The open outer end of a drone's motor mount has to be closed, so that dirt stays away from the motor leads inside.

- Datum: the beam's axis. The mount's end face is 81 mm wide and runs from 43 mm above the axis to 44.5 mm below, with 2 mm corner radii.
- Its opening is 75.7 × 80.7 mm, centred on the axis, with 1 mm corner radii.
- Free depth behind the end face: 4 mm to the beam, 3.8 mm to a rubber bush on the floor.
- No load but its own weight, airflow and motor vibration; it must not rattle or shift.
- Outdoors, in sun, under 55 g.
- 160 a year, without special tooling.

Nothing pushes on this piece, so locating it and keeping it light decide the shape. A 2 mm plate follows the mount's outline, including the 0.75 mm by which that sits below the axis. Behind it a spigot of 75.55 × 80.55 mm enters the opening with 0.15 mm of total play, which centres the cap while its adhesive sets.

The spigot is 3.5 mm deep, 0.3 mm short of the bush. It is only a rim 2.5 mm wide, hollow inside, and the whole cap weighs about 45 g. Its outer corners have a 7 mm radius and so stay clear of the mount's corners; the inner ones, at 4.5 mm, suit an 8 mm cutter.

I mill it from 6061-T6, outline and hollow from one side, then face it to thickness. That needs no mould.

The model, in CadQuery:

```python
"""Mount cap. Origin on the beam's axis, in the mount's end face; x runs across the beam, y up, and the spigot points to -z, into the mount."""

import cadquery as cq

BEAM_W = 75
BEAM_H = 80
MOUNT_W = 81
MOUNT_TOP = 43
MOUNT_BOTTOM = -44.5
MOUNT_PLAY = 0.7
MOUNT_R = 2
CAP_T, CAP_SPIGOT, CAP_RIM, CAP_R = 2, 3.5, 2.5, 4.5
CAP_PLUG = (BEAM_W + MOUNT_PLAY - 0.15, BEAM_H + MOUNT_PLAY - 0.15)

plate = (
    cq.Workplane("XY")
    .center(0, (MOUNT_TOP + MOUNT_BOTTOM) / 2)
    .rect(MOUNT_W, MOUNT_TOP - MOUNT_BOTTOM)
    .extrude(CAP_T)
    .edges("|Z")
    .fillet(MOUNT_R)
)

spigot = (
    cq.Workplane("XY")
    .rect(*CAP_PLUG)
    .extrude(-CAP_SPIGOT)
    .edges("|Z")
    .fillet(CAP_R + CAP_RIM)
)
hollow = (
    cq.Workplane("XY")
    .rect(*(v - 2 * CAP_RIM for v in CAP_PLUG))
    .extrude(-CAP_SPIGOT)
    .edges("|Z")
    .fillet(CAP_R)
)

result = plate.union(spigot.cut(hollow))
```
